Electric heaters enter an oven through a rectangular neck in its rear wall. This flange ends the neck, and a bolted plate with the heaters closes it gas-tight. Datum: the neck's axis, mm.

- Neck: stainless 304, 44 x 284 outside, wall 1.2, welded to the flange's inner side.
- Heater plate: 84 x 330, 5 thick, clearance holes for fourteen M6 screws. Twelve are at x ±32, z ±28, ±84, ±140; two at x 0, z ±155.
- Screws are stainless, M6 x 16, with 1.5 mm conical washers, tightened to 5.5 kN each.
- Mica ring, 1 thick, between the two: 57.4 x 303.4 outside, 5 wide.
- A sheet-metal opening of 88 x 334 must pass over the flange.
- About 180 °C; nitrogen inside, air outside. Heaters are changed in service.
- 240 a year.

Fourteen screws at 5.5 kN press 77 kN on a mica ring of about 3500 mm², or 22 N/mm². The flange must hold that without bowing between screws 56 mm apart, and its threads must survive heater changes.

It is 10 mm stainless 304, the same metal as the neck it is welded to. Plate, mica and washer take 7.5 mm of each screw, so 8.5 mm reaches into the thread and no tip stands out behind. Stainless screws can gall and seize in a stainless thread, so theirs are coated with nickel anti-seize paste at every fitting, and the torque for 5.5 kN is set for pasted threads.

The outline follows the heater plate, 84 x 330 mm, and passes the sheet opening with 2 mm all round. The inner opening, 41.6 x 281.6 mm, is flush with the neck's inside and leaves the mica ring fully supported. All threads lie outside the neck, so they can go right through without leaking.

The blank is laser-cut, then drilled and tapped in a jig.

CAD program (FreeCAD, mm):

```python
"""Heater flange. The brief's z is y here; z runs along the neck's axis, with the mica ring's face at 0 and the neck's weld at -10."""

import FreeCAD as App
import Part
from FreeCAD import Vector

LINER_T = 1.2
FLANGE_T = 10
NECK, HEATER_PLATE = (44, 284), (84, 330)
HEATER_BOLTS = (64, 310)
BANK_PITCH = 56
BANK_ROWS = 6
SIDES = (-1, 1)
BANK_HOLES = [*[(s * HEATER_BOLTS[0] / 2, (k - (BANK_ROWS - 1) / 2) * BANK_PITCH) for s in SIDES for k in range(BANK_ROWS)], *[(0, s * HEATER_BOLTS[1] / 2) for s in SIDES]]


def rounded_block(width, length, radius):
    block = Part.makeBox(width, length, FLANGE_T, Vector(-width / 2, -length / 2, -FLANGE_T))
    upright = [e for e in block.Edges if e.BoundBox.ZLength > FLANGE_T / 2]
    return block.makeFillet(radius, upright)


plate = rounded_block(*HEATER_PLATE, 8)
opening = rounded_block(NECK[0] - 2 * LINER_T, NECK[1] - 2 * LINER_T, 3)
holes = [Part.makeCylinder(6 / 2, FLANGE_T, Vector(x, y, -FLANGE_T)) for x, y in BANK_HOLES]  # M6
flange = plate.cut([opening, *holes])

result = flange
Part.show(result)
```
